Inside a robot's tilting head, a plate must hold a gearmotor to a bearing block and keep the block's 17 × 26 × 5 bearing, flush with its inner face, from coming out; a 17 mm hub ends 2 mm beyond that face. Seen from outside with the tilt axis as datum (y to the rear, z up), the block has 4.5 mm holes for M4 screws that come from outside and end 3 mm beyond its inner face, at (−32, −16), (−20, 0), (4.5, −19.5) and (17.3, 10), and the motor has M3 threads at (11, ±9) and (−22, ±9). The head's floor lies at z = −26.5 and rises at 45° behind y = 17 and at 34° ahead of y = −32.5, the motor can put 3.5 N m on the plate before its drive slips, and 200 a year are to be made.

One flat plate does both jobs. Its 21 mm bore clears the hub and the bearing's inner ring, yet reaches 2.5 mm in over the bearing's outer edge, which keeps the bearing in its block.

The block's screws come from outside, and the motor covers the place where one of them would need a nut, so the plate itself carries four M4 threads. The screws end 3 mm into its 4 mm, clear of the motor, and so hold by just over four turns. The 3.5 N m puts at most about 50 N on any one of them, since those farthest out take the most.

The motor's screws must go in from the block's side, where the plate lies flat. Their M3 heads are therefore countersunk, 7 mm across, with 2.2 mm of steel left beneath.

The outline is 60 by 40.5 mm, with both lower corners cut off to follow the head's floor. It is laser cut from 304 sheet, countersunk and tapped.

The part in FreeCAD (millimetres):

```python
"""Tilt motor plate. The origin is on the tilt axis, x points to the rear and y up (the brief's y and z); z = 0 is the face toward the block."""

import math
import FreeCAD as App
import Part
from FreeCAD import Vector

CLEARANCE = {3: 3.4, 4: 4.5, 5: 5.5, 8: 9}
MOTOR_SINK_D = {3: 7, 4: 9.4}
STOP_R = 20
STOP_ANGLES = (-77, 30)
TILT_PLATE = [(22, 16, 4), (-38, 12.5, 4), (-38, -19, 4), (-30, -24.5, 4), (15, -24.5, 4), (22, -17.5, 4)]
BLOCK_SCREWS = [(-32, -16), (-20, 0), *((STOP_R * math.cos(math.radians(a)), STOP_R * math.sin(math.radians(a))) for a in STOP_ANGLES)]
TILT_PLATE_T, TILT_PLATE_BORE = {-1: 3, 1: 4}, {-1: 19, 1: 21}  # thickness and bore by side of the head: 1 is this plate, -1 the one on the other side
TILT_MOTOR_HOLES = [(y, z) for y in (11, -22) for z in (-9, 9)]  # 4632 worm gearmotor


def outline(corners):
    """A polygon; a third number rounds that corner."""
    points = [Vector(c[0], c[1], 0) for c in corners]
    bends = []
    for i, corner in enumerate(corners):
        p = points[i]
        if len(corner) < 3:
            bends.append([p])
            continue
        radius = corner[2]
        a = (points[i - 1] - p).normalize()
        b = (points[(i + 1) % len(points)] - p).normalize()
        half = a.getAngle(b) / 2
        setback = radius / math.tan(half)
        middle = p + (a + b).normalize() * (radius / math.sin(half) - radius)
        bends.append([p + a * setback, middle, p + b * setback])
    edges = []
    for i, bend in enumerate(bends):
        edges.append(Part.LineSegment(bends[i - 1][-1], bend[0]).toShape())
        if len(bend) == 3:
            edges.append(Part.Arc(*bend).toShape())
    return Part.Face(Part.Wire(edges))


def on_side(side, points):
    """The head's (y, z), seen from that side with z pointing out."""
    return [(y, side * z, *rest) for y, z, *rest in points]


def hole(x, y, radius):
    """A cutter right through the plate."""
    return Part.makeCylinder(radius, thickness + 2, Vector(x, y, -thickness - 1))


side = 1
sinks = TILT_MOTOR_HOLES
thickness = TILT_PLATE_T[side]

plate = outline(on_side(side, TILT_PLATE[::side])).extrude(Vector(0, 0, -thickness))
plate = plate.cut(hole(0, 0, TILT_PLATE_BORE[side] / 2))
for x, y in on_side(side, BLOCK_SCREWS):
    plate = plate.cut(hole(x, y, 4 / 2))
for x, y in sinks:
    plate = plate.cut(hole(x, y, CLEARANCE[3] / 2))
    # 90 degree countersink: as deep as its radius
    sink_r = MOTOR_SINK_D[3] / 2
    plate = plate.cut(Part.makeCone(sink_r, 0, sink_r, Vector(x, y, 0), Vector(0, 0, -1)))

result = plate
Part.show(result)
```
